We need the leg that backs one side of a cassette in a tilting cradle. Measure up from the hinge axis and out from the cradle's middle.

It is fixed across the end of the cradle's 1.5 mm stainless flank: a wall 53 mm out, a slope at 50 degrees from 18 mm up, and a lip 44 mm up. It carries 16 N at the cassette's cross bar, 95 mm up, and must reach under the cassette's wall, which begins 76 mm out. A fixed rail stands from 80 mm out, between 50 and 140 mm up.

Closed, the leg lies in the 5 mm between a plate and the cassette, touching neither. A 10 mm magnet, 105 mm up and 66 mm out, must hold it. Stop screws meet either face 33 mm up, 81.3 mm out, with up to 270 N. A hinge block fills the space from 57 mm out up to 9 mm high, and from 75 mm out up to 21 mm. 600 a year.

The magnet decides the material: 304 would hardly be held, so the leg is ferritic 430 in a grade that welds to the flank. It is a flat laser-cut blank, polished after welding, and the same blank turned over serves the other side.

Of the 5 mm available it takes 3 mm, leaving 1.5 mm under the cassette and 0.5 mm over the plate. The upright part runs from 53 to 78.5 mm out: 2.5 mm under the cassette's wall, and 1.5 mm short of the rail. At the lip, 16 N × 51 mm / 38 mm³ gives 21 MPa in the plain section. The tip tapers only above the magnet.

Below the lip the blank widens into a foot that reaches 87.5 mm out. It closes the flank's end, gives weld length along wall, slope and lip, and puts metal in front of both stop screws. Its lower edge runs up at 45 degrees and then level at 26 mm, to pass over the hinge block.

CAD program (build123d, mm):

```python
"""Cradle leg. Lies in XY, with X out from the cradle's middle and Y up; the hinge axis is at Y = 5. It backs the cassette's cross bar and wall until the seat takes them; its foot closes the side's end, and meets both stops."""

from build123d import *

cassette_in_y = 76
hinge_z = 5
wall_y = 53
wall_top = 23
slope_rise = 26
lip_y = 90.5
lip_z = wall_top + slope_rise
leg_t = 3
leg_land = 2.5  # so far the legs reach under the cassette's walls, from the lip to their tips
leg_in_y, leg_out_y, leg_taper_z, leg_tip_z, leg_tip_r = wall_y, cassette_in_y + leg_land, 120, 158, 2
leg_foot_low, leg_foot_z, leg_foot_y, leg_toe_y, leg_root_r = 16, 31, lip_y - 3, wall_y + 3, 5  # the foot is welded to wall, slope and lip
corner_r = 3
leg_outline = [(leg_in_y, hinge_z, 1), (leg_toe_y, hinge_z, 1), (leg_toe_y, leg_foot_low - 1, corner_r), (leg_toe_y + leg_foot_z - leg_foot_low + 1, leg_foot_z, corner_r),
               (leg_foot_y, leg_foot_z, leg_tip_r), (leg_foot_y, lip_z, 1), (leg_out_y, lip_z, leg_root_r), (leg_out_y, leg_tip_z, leg_tip_r), (leg_in_y, leg_taper_z, corner_r)]


def outline(plane, corners):
    """A sketch on the plane through the corners, rounded where they name a radius."""
    with BuildSketch(plane) as sketch:
        Polygon(*[c[:2] for c in corners], align=None)
        for u, v, radius in (c for c in corners if len(c) == 3):
            fillet(sketch.vertices().sort_by_distance((u, v, 0))[0], radius)
    return sketch.sketch


with BuildPart() as leg:
    extrude(outline(Plane.XY, leg_outline), leg_t, dir=(0, 0, 1))

result = leg.part
```
